Gloved hands turn this wheel to shut a ship's valve, which takes about 24 N m. No more than 400 N may be needed at the rim, and the wheel has to withstand that pull. It sits on a brass stem. From the stem's shoulder, which is the datum, a 12.9 mm square rises 16 mm, and an M12 thread begins at 19 mm and ends at 31 mm. A 10.8 mm nut on a 0.8 mm washer, 28 mm across, clamps the hub to the shoulder. When the valve is shut, the nearest fixed part lies 16 mm below the shoulder. Pipes and bulkheads limit the width to 180 mm. The space is wet, the wheel must be easy to spot, and 1,500 are made a year.

The rim force sets the diameter. At 160 mm with a 20 mm round rim, the hand pulls at 70 mm, so 24 N m takes about 345 N. That leaves 20 mm of the allowed width unused.

The wheel is cast iron, sand cast flat in one piece and painted red. Five oval spokes lie with their 16 mm axis in the plane of the wheel, where the turning force bends them, and are 12 mm thick. Their oval section draws easily from the sand.

The hub is 38 mm across and 19.5 mm long. That is longer than the square and its thread relief together, so the nut clamps the hub before its thread runs out. A raised boss, 29 mm across, gives the washer a flat seat. Both hub faces are turned, and the 13 mm square hole is broached through, with 0.1 mm of play on the stem.

The model, in CadQuery:

```python
"""Handwheel. Heights are from the middle of the rim, 9 mm above the stem's shoulder."""

import math
import cadquery as cq

EDGE = 2
DRAFT = 2
SQUARE = 13  # carries the wheel's torque
WHEEL_D, RIM_D = 160, 20
HUB_TOP_D, HUB_TOP = 29, 10.5  # the boss under the nut
HUB_D, HUB_BARREL, HUB_BOTTOM, HUB_SHOULDER = 38, 6, -9, 8
SPOKES, SPOKE_W, SPOKE_T = 5, 16, 12


def outline(points):
    """A face through the points; a third number rounds that corner."""
    corners = [p[:2] for p in points]
    sketch = cq.Sketch().polygon([*corners, corners[0]])
    for u, v, radius in (p for p in points if len(p) == 3):
        sketch = sketch.vertices(cq.selectors.NearestToPointSelector((u, v, 0))).fillet(radius).reset()
    return sketch


def wheel_casting(stock=0):
    """Rim, oval spokes and a hub with stock on both faces."""
    low, high, rim = HUB_BOTTOM - stock, HUB_TOP + stock, (WHEEL_D - RIM_D) / 2
    wheel = (
        cq.Workplane("XZ")
        .moveTo(0, -RIM_D)
        .lineTo(HUB_D / 2 - HUB_BARREL, -RIM_D)
        .threePointArc((HUB_D / 2, 0), (HUB_D / 2 - HUB_BARREL, RIM_D))
        .lineTo(0, RIM_D)
        .close()
        .revolve(360, (0, 0, 0), (0, 1, 0))
    )
    wheel = wheel.union(
        cq.Workplane("XZ").moveTo(rim, 0).circle(RIM_D / 2).revolve(360, (0, 0, 0), (0, 1, 0))
    )
    spoke = cq.Workplane("YZ").ellipse(SPOKE_W / 2, SPOKE_T / 2).extrude(rim)
    for k in range(SPOKES):
        wheel = wheel.union(spoke.rotate((0, 0, 0), (0, 0, 1), 90 + k * 360 / SPOKES))
    # the curves where the spokes meet the hub and the rim
    wheel = wheel.edges("%BSPLINE").fillet(EDGE)
    wheel = wheel.cut(cq.Workplane(origin=(0, 0, low)).circle(HUB_D / 2 + EDGE).extrude(-RIM_D))
    edge, lean = HUB_TOP_D / 2, math.tan(math.radians(2 * DRAFT))
    above = [(0, high), (edge - stock * lean, high), (edge + (HUB_TOP - HUB_SHOULDER) * lean, HUB_SHOULDER, EDGE), (HUB_D / 2 + EDGE, HUB_SHOULDER)]
    profile = outline([*above, (HUB_D / 2 + EDGE, 2 * RIM_D), (0, 2 * RIM_D)])
    return wheel.cut(cq.Workplane("XZ").placeSketch(profile).revolve(360, (0, 0, 0), (0, 1, 0)))


result = wheel_casting().cut(cq.Workplane().box(SQUARE, SQUARE, 2 * RIM_D))
```
